A bench vise turns on this piece, which stays bolted to the bench and is gripped from above and below to lock the vise. Heights are from the bench, diameters about the swivel axis.

- Bench: four M12 bolts on a 138 mm square; bench edge 95 mm from the axis, not to be overhung.
- Vise foot: flat, 154 mm across, resting at height 27. A pilot under it, 136.8 mm in diameter and 4 mm deep, must be centred by this piece.
- Clamp ring: enters from below. Its spigot is 136.4 mm across. Below that, a cone at 30° to the axis widens from 137 mm at height 18 to 145 mm at height 11, then runs straight down to height 5. It must be free to sink 0.75 mm.
- The ring is pulled up with 5 kN; the joint must resist 70 N m.
- Indoor workshop, oil and filings.
- 20,000 a year.

The piece is a lip that can be pinched, on a flange that can be bolted down. Loads are low: the cone turns 5 kN of pull into about 1.4 kN of hoop tension, or 18 MPa if the 8.5 x 9 mm lip carried it alone. Grey iron, sand cast flat without a core, is enough.

The lip's bore is 137 mm, leaving 0.1 mm of radial play round the pilot and 0.3 mm round the spigot. A 1 mm chamfer leads the pilot in. The 30° cone starts under the lip at height 18 and opens into a 147 mm room, 1 mm clear of the ring all round. Bore and cone are turned in one chucking, so they share an axis. The cone stays bare for friction; the outside is painted.

The flange is 170 mm across and 15 mm thick, which keeps it 10 mm inside the bench edge. Four ears of 14 mm radius carry drilled 13 mm holes.

CAD program (FreeCAD, mm):

```python
"""Base."""

import math
import FreeCAD as App
import Part
from FreeCAD import Vector

DRAFT, EDGE = 1.5, 2  # draft angle, outside radius
BASE_R, BASE_H, FLANGE_R, FLANGE_H, COVE = 77, 27, 85, 15, 5
EAR_PITCH, EAR_R, EAR_BLEND, EAR_HOLE = 138, 14, 10, 13  # holes for M12 bench bolts
LIP_R, LIP_Z, ROOM_R, CONE = 68.5, 18, 73.5, 30  # under the lip is a cone, into which the clamp ring wedges
CHAMFER = 1


def tan(degrees):
    return math.tan(math.radians(degrees))


def cone_z(r):
    """The height of the conical seat at a radius."""
    return LIP_Z - (r - LIP_R) / tan(CONE)


def turned(angle, x, y, z):
    """The point (x, y) turned about the origin, at height z."""
    c, s = math.cos(math.radians(angle)), math.sin(math.radians(angle))
    return Vector(x * c - y * s, x * s + y * c, z)


def flange_plan(z):
    """The round flange with four ears, blended into it, at height z of its draft."""
    inset = (FLANGE_H - z) * tan(DRAFT)
    flange_r, ear_r, blend_r = FLANGE_R - inset, EAR_R - inset, EAR_BLEND + inset

    ear_x = EAR_PITCH / math.sqrt(2)
    blend_y = EAR_R + EAR_BLEND
    blend_x = math.sqrt((FLANGE_R + EAR_BLEND) ** 2 - blend_y**2)
    k = flange_r / (FLANGE_R + EAR_BLEND)
    foot_x, foot_y = blend_x * k, blend_y * k  # where a blend meets the round flange

    # the middle of a blend
    to_mid = Vector(-blend_x, -blend_y - FLANGE_R - EAR_BLEND, 0).normalize()
    mid_x, mid_y = blend_x + blend_r * to_mid.x, blend_y + blend_r * to_mid.y

    edges = []
    for angle in (45, 135, 225, 315):
        start = turned(angle - 90, foot_x, foot_y, z)
        foot_1 = turned(angle, foot_x, -foot_y, z)
        side_1 = turned(angle, blend_x, -ear_r, z)
        ear_1 = turned(angle, ear_x, -ear_r, z)
        ear_2 = turned(angle, ear_x, ear_r, z)
        side_2 = turned(angle, blend_x, ear_r, z)
        foot_2 = turned(angle, foot_x, foot_y, z)
        edges += [
            Part.Arc(start, turned(angle - 45, flange_r, 0, z), foot_1).toShape(),
            Part.Arc(foot_1, turned(angle, mid_x, -mid_y, z), side_1).toShape(),
            Part.LineSegment(side_1, ear_1).toShape(),
            Part.Arc(ear_1, turned(angle, ear_x + ear_r, 0, z), ear_2).toShape(),
            Part.LineSegment(ear_2, side_2).toShape(),
            Part.Arc(side_2, turned(angle, mid_x, mid_y, z), foot_2).toShape(),
        ]
    return Part.Wire(edges)


def revolved(wire):
    """The solid of a closed profile in the XZ plane, turned about Z."""
    return Part.Face(wire).revolve(Vector(0, 0, 0), Vector(0, 0, 1), 360)


flange = Part.makeLoft([flange_plan(0), flange_plan(FLANGE_H)], True, True)
top_edges = [e for e in flange.Edges if e.BoundBox.ZMin > FLANGE_H - 0.1]
flange = flange.makeFillet(EDGE, top_edges)

# the cove rounds the corner between the collar and the flange
collar_foot = Vector(BASE_R + COVE + 0.5, 0, FLANGE_H)
corner = Vector(BASE_R + (BASE_H - FLANGE_H) * tan(DRAFT), 0, FLANGE_H + 0.5)
collar_top = Vector(BASE_R, 0, BASE_H)
outward = (collar_foot - corner).normalize()
upward = (collar_top - corner).normalize()
middle = (outward + upward).normalize()
half = outward.getAngle(upward) / 2
cove_start = corner + outward * (COVE / math.tan(half))
cove_mid = corner + middle * (COVE / math.sin(half) - COVE)
cove_end = corner + upward * (COVE / math.tan(half))

collar = revolved(Part.Wire([
    Part.makePolygon([Vector(0, 0, FLANGE_H), collar_foot, cove_start]),
    Part.Arc(cove_start, cove_mid, cove_end).toShape(),
    Part.makePolygon([cove_end, collar_top, Vector(0, 0, BASE_H), Vector(0, 0, FLANGE_H)]),
]))

hollow = revolved(Part.makePolygon([
    Vector(0, 0, 0),
    Vector(ROOM_R, 0, 0),
    Vector(ROOM_R, 0, cone_z(ROOM_R)),
    Vector(LIP_R, 0, LIP_Z),
    Vector(LIP_R, 0, BASE_H - CHAMFER),
    Vector(LIP_R + CHAMFER, 0, BASE_H),
    Vector(0, 0, BASE_H),
    Vector(0, 0, 0),
]))

base = flange.fuse(collar).cut(hollow)

ear_holes = [
    Part.makeCylinder(EAR_HOLE / 2, BASE_H, Vector(x, y, 0))
    for x in (-EAR_PITCH / 2, EAR_PITCH / 2)
    for y in (-EAR_PITCH / 2, EAR_PITCH / 2)
]

result = base.cut(Part.makeCompound(ear_holes))
Part.show(result)
```
